A robot's control board, 140 by 96 mm, has to sit above its navigation computer, which is 136 mm wide and 40 mm high and stands on the same steel floor. Measured from the board's centre, the board has M3 holes at x ±65 and 0, y ±41, and the floor has M4 threads at x ±91, y −36 and 20; the carrier must stand the jolts of driving over floor joints. We build 800 robots a year.

The board needs a bridge over the computer, and a top hat bent from one 2 mm sheet is the simplest. DC01 is laser-cut, bent four times and zinc plated.

The top stands 44 above the floor, so its underside clears the 40 mm computer by 2. The legs are 148 apart inside, 6 clear on each side. The feet turn outward to 200 overall, where a screwdriver reaches their four 4.5 holes from above.

The tray is 96 long, like the board, so nothing of the board overhangs. Six 4.2 holes take pressed-in standoffs, which keep the solder side off the metal. Two of them lie on the middle line, because plugs are pushed in from above and a board held only at its corners would bend over the 130 mm span.

CAD program (CadQuery, mm):

```python
"""Board tray, centred on the board in x and y; z counts from the ground under the robot, 30 below the top of the steel floor."""

import cadquery as cq

BASE_Z, BASE_T = 24, 6
FLOOR = BASE_Z + BASE_T
SHEET_T = 2
BEND_R = 2
TRAY_Y = -360
TRAY_X = 76
TRAY_L = 96
TRAY_TOP = 74
TRAY_FOOT = 24
BOARD_BOLTS = (130, 82)
TRAY_SCREW_X = 91
TRAY_SCREW_YS = (-396, -340)
CLEAR = {3: 3.4, 4: 4.5, 5: 5.5, 6: 6.6, 8: 9, 10: 11, 12: 13.5}
STANDOFF_HOLE = {3: 4.2, 5: 7.1}
SIDES = (1, -1)


def grid_points(width, length):
    return [(x * width / 2, y * length / 2) for x in SIDES for y in SIDES]


def top_hat(half, foot, bottom, top, length):
    t = SHEET_T
    right = [
        (half - t, top - t),
        (half - t, bottom),
        (half + foot, bottom),
        (half + foot, bottom + t),
        (half, bottom + t),
        (half, top),
    ]
    left = [(-x, z) for x, z in reversed(right)]
    return (
        cq.Workplane("XZ")
        .polyline(right + left)
        .close()
        .extrude(length / 2, both=True)
        # insides of the bends, then their outsides
        .edges("|Y and (not (<X or >X or <Z or >Z))")
        .fillet(BEND_R)
        .edges("|Y and (<Z or >Z) and (not (<X or >X))")
        .fillet(BEND_R + SHEET_T)
    )


def board_holes():
    return [*grid_points(*BOARD_BOLTS), *[(0, side * BOARD_BOLTS[1] / 2) for side in SIDES]]


def tray_feet():
    """Places of the four screws in the feet; their y, like TRAY_Y, counts from the robot's middle."""
    return [(side * TRAY_SCREW_X, y) for y in TRAY_SCREW_YS for side in SIDES]


tray = (
    top_hat(TRAY_X, TRAY_FOOT, FLOOR, TRAY_TOP, TRAY_L)
    .copyWorkplane(cq.Workplane("XY", origin=(0, 0, FLOOR + SHEET_T)))
    .pushPoints([(x, y - TRAY_Y) for x, y in tray_feet()])
    .hole(CLEAR[4], SHEET_T)
    .copyWorkplane(cq.Workplane("XY", origin=(0, 0, TRAY_TOP)))
    .pushPoints(board_holes())
    .hole(STANDOFF_HOLE[3], SHEET_T)
)

result = tray
```
